Three of these close the bearing bores in the side of an oil-filled reducer and hold the bearings endwise; 300 are needed a year. Taking the cover's machined face as datum, each bore is 62.03 mm and the bearing's outer ring lies 8 mm down, to be left 0.4 mm of end play; the shafts are 93 and 107 mm apart, on a flat face 92 mm wide, with four M6 threads on a 76 mm circle round each bore. The helical gears push with up to 2 kN, oil splashes from inside, and the cart that carries the reducer works in dust.

It is a round lid, so I turn it from C45 bar and drill the four 6.6 mm screw holes in a jig. The flange is 89 mm across, which leaves 4 mm between neighbours at the closest shafts, and 8 mm thick. Four M6 screws carry 2 kN easily, 500 N each.

The spigot is 61.95 mm across and 7.6 mm long, so it stops 0.4 mm short of the bearing. A recess 50 mm wide and 2 mm deep in its end keeps it off the turning inner ring; only the rim meets the outer one.

A flat gasket under the flange would change the bearing's end play with its thickness. I seal on the spigot instead, with a 2 mm O-ring in a groove of 58.8 mm diameter and 2.7 mm width. In the bore that leaves 1.6 mm for the cord, a squeeze of about a fifth, while the flange sits metal to metal.

CAD program (build123d, mm):

```python
"""Reducer cap."""

import math
from collections import namedtuple
from build123d import *

Ring = namedtuple("Ring", "bore outside width")
PILOT_PLAY = 0.05
BEARING_FLOAT = 0.4
CLEAR = {4: 4.5, 5: 5.5, 6: 6.6, 8: 9, 10: 11, 12: 13.5, 24: 26}
FAST_BEARING = Ring(30, 62, 16)
RELIEF = 2
COVER_PAD_Z = 24
LID_D = 89
LID_T = 8
LID_PCD = 76
LID_RECESS_D = 50
LID_SPIGOT = COVER_PAD_Z - FAST_BEARING.width - BEARING_FLOAT
ORING_GROOVE_D = 58.8
ORING_GROOVE_W = 2.7
ORING_AT = 3.5


def polar(radius, degrees):
    return radius * math.cos(math.radians(degrees)), radius * math.sin(math.radians(degrees))


def bolt_circle(pcd, count, start=0):
    return [polar(pcd / 2, start + 360 * k / count) for k in range(count)]


def outline(*points):
    """A polygon through (x, y), or (x, y, radius) for a rounded corner."""
    area = sum(a[0] * b[1] - a[1] * b[0] for a, b in zip(points, points[1:] + points[:1]))
    with BuildSketch() as shape:
        Polygon(*[p[:2] for p in (points if area > 0 else points[::-1])], align=None)
        for x, y, radius in (p for p in points if len(p) == 3):
            fillet(shape.vertices().sort_by_distance((x, y, 0))[0], radius)
    return shape.sketch


def half_section(*points):
    """The section of a round piece through (diameter, z), or (diameter, z, chamfer)."""
    spots, path = [Vector(p[0] / 2, p[1]) for p in points], []
    for k, (point, spot) in enumerate(zip(points, spots)):
        neighbours = (spots[k - 1], spots[(k + 1) % len(spots)])
        path += [spot + (n - spot).normalized() * point[2] for n in neighbours] if len(point) == 3 else [spot]
    return Plane.XZ * outline(*[(p.X, p.Y) for p in path])


LID_SCREWS = bolt_circle(LID_PCD, 4, 45)

spigot, near, far = FAST_BEARING.outside - PILOT_PLAY, ORING_GROOVE_W / 2 - ORING_AT, -ORING_GROOVE_W / 2 - ORING_AT
with BuildPart() as cap:
    revolve(half_section((0, LID_T), (LID_D, LID_T, 1), (LID_D, 0, 0.5), (spigot, 0), (spigot, near), (ORING_GROOVE_D, near), (ORING_GROOVE_D, far), (spigot, far),
                         (spigot, -LID_SPIGOT, 0.5), (LID_RECESS_D, -LID_SPIGOT), (LID_RECESS_D, RELIEF - LID_SPIGOT), (0, RELIEF - LID_SPIGOT)), Axis.Z)
    with Locations(*LID_SCREWS):
        Hole(CLEAR[6] / 2)

result = cap.part
```
